A hand-tightened sleeve locks each folding arm of our spraying drone, and vibration mustn't unscrew it. I need the part that catches it: it should click in by itself as the sleeve is screwed home, and let go when a finger draws it down.

Take the arm's axis as datum, x outward from the joint face, z up. A flat plate's underside lies at z = -28 and ends at x = -42; behind it are M3 threads at x = -63, y = ±3.5. The sleeve arrives from +x, turning. Its rim, 59.5 mm across, ends up between x = -41 and -35 and carries 24 saw teeth. When home, the upright face of the lowest tooth stands at y = -2.6, and its ramp slopes down from there toward +y.

It gets wet with spray and is worked several times a day. Four per craft, 2,000 a year.

One springy leaf does the whole job, with no pivot to clog. It is 0.5 mm hard 301 stainless, laser-cut and bent once.

The leaf lies flat under the plate on two M3 screws. It is 13 mm wide at the foot, to spread the root's bending, and tapers to 5 mm at the tip. That puts its edge at y = -2.5, 0.1 from the tooth's upright face.

The teeth's crests reach z = -29.75, so the tip must drop 1.75 mm to let them pass. For an even strip 19 mm long that means 1.5 x 190,000 x 0.5 x 1.75 / 19² = 690 MPa at the root. The taper lowers it, and hard 301 yields near 1,000.

Beyond x = -37.5 the end slants down at 40° for 12 mm. The arriving rim rides on this slant and pushes the leaf down by itself, and the same tab gives the finger its hold. Square end corners in 0.5 mm laser-cut steel could cut that finger, so both are rounded to 2 mm, and the tab's edges are deburred all round.

CAD program (FreeCAD, mm):

```python
"""Lock pawl. It lies about the arm's axis, with z up."""

import math

import FreeCAD as App
import Part
from FreeCAD import Vector

PLATE = 3
ROOT_H = 50  # height of the threaded block on the plate, with the arm's axis at its middle
PAWL_T = 0.5
PAWL_FOOT = 13
PAWL_TIP = 5
PAWL_HEEL = -66.5
PAWL_ROOT = -60
PAWL_KNEE = -37.5
PAWL_TAB = 12
PAWL_SLANT = 40
PAWL_R = 2
PAWL_SCREWS = [(-63, -3.5), (-63, 3.5)]
ROOT_FRONT = -42
CLEAR = {3: 3.4, 4: 4.5, 5: 5.5, 6: 6.6, 8: 9}
DOWN = Vector(0, 0, -1)

PAWL_Z = -ROOT_H / 2 - PLATE  # its upper face


def pawl_outline(tip):
    """Seen from above, as far as x = tip."""
    half = [(PAWL_HEEL, PAWL_FOOT / 2), (PAWL_ROOT, PAWL_FOOT / 2), (ROOT_FRONT - 1, PAWL_TIP / 2), (tip, PAWL_TIP / 2)]
    corners = [Vector(x, y, 0) for x, y in half + [(x, -y) for x, y in reversed(half)]]
    block = Part.Face(Part.makePolygon(corners + corners[:1])).extrude(DOWN * ROOT_H)
    upright = [e for e in block.Edges if e.BoundBox.ZLength > ROOT_H / 2 and e.CenterOfMass.x < ROOT_FRONT]
    block = block.makeFillet(2, upright)
    for x, y in PAWL_SCREWS:
        block = block.cut(Part.makeCylinder(CLEAR[3] / 2, ROOT_H, Vector(x, y, 0), DOWN))
    return block


# The bent strip, seen from the side
slant = math.radians(PAWL_SLANT)
setback = (PAWL_R + PAWL_T / 2) * math.tan(slant / 2)
bend = Vector(PAWL_KNEE - setback, -PAWL_FOOT, PAWL_Z - PAWL_T - PAWL_R)
tab = Vector(math.cos(slant), 0, -math.sin(slant)) * (PAWL_TAB - setback)


def on_bend(radius, angle):
    return bend + Vector(math.sin(angle), 0, math.cos(angle)) * radius


outer = [on_bend(PAWL_R + PAWL_T, a) for a in (0, slant / 2, slant)]
inner = [on_bend(PAWL_R, a) for a in (0, slant / 2, slant)]
heel_top = Vector(PAWL_HEEL, -PAWL_FOOT, PAWL_Z)
heel_bottom = Vector(PAWL_HEEL, -PAWL_FOOT, PAWL_Z - PAWL_T)
profile = Part.Wire([
    Part.LineSegment(heel_top, outer[0]).toShape(),
    Part.Arc(*outer).toShape(),
    Part.LineSegment(outer[2], outer[2] + tab).toShape(),
    Part.LineSegment(outer[2] + tab, inner[2] + tab).toShape(),
    Part.LineSegment(inner[2] + tab, inner[2]).toShape(),
    Part.Arc(*reversed(inner)).toShape(),
    Part.LineSegment(inner[0], heel_bottom).toShape(),
    Part.LineSegment(heel_bottom, heel_top).toShape(),
])
pawl = Part.Face(profile).extrude(Vector(0, 2 * PAWL_FOOT, 0))
pawl = pawl.common(pawl_outline(0)).removeSplitter()

# The tab's end corners are rounded for the finger, and its edges are deburred all round
corners = [e for e in pawl.Edges if e.CenterOfMass.x > PAWL_KNEE and e.Length < 2 * PAWL_T]
pawl = pawl.makeFillet(2, corners)

result = pawl
Part.show(result)
```
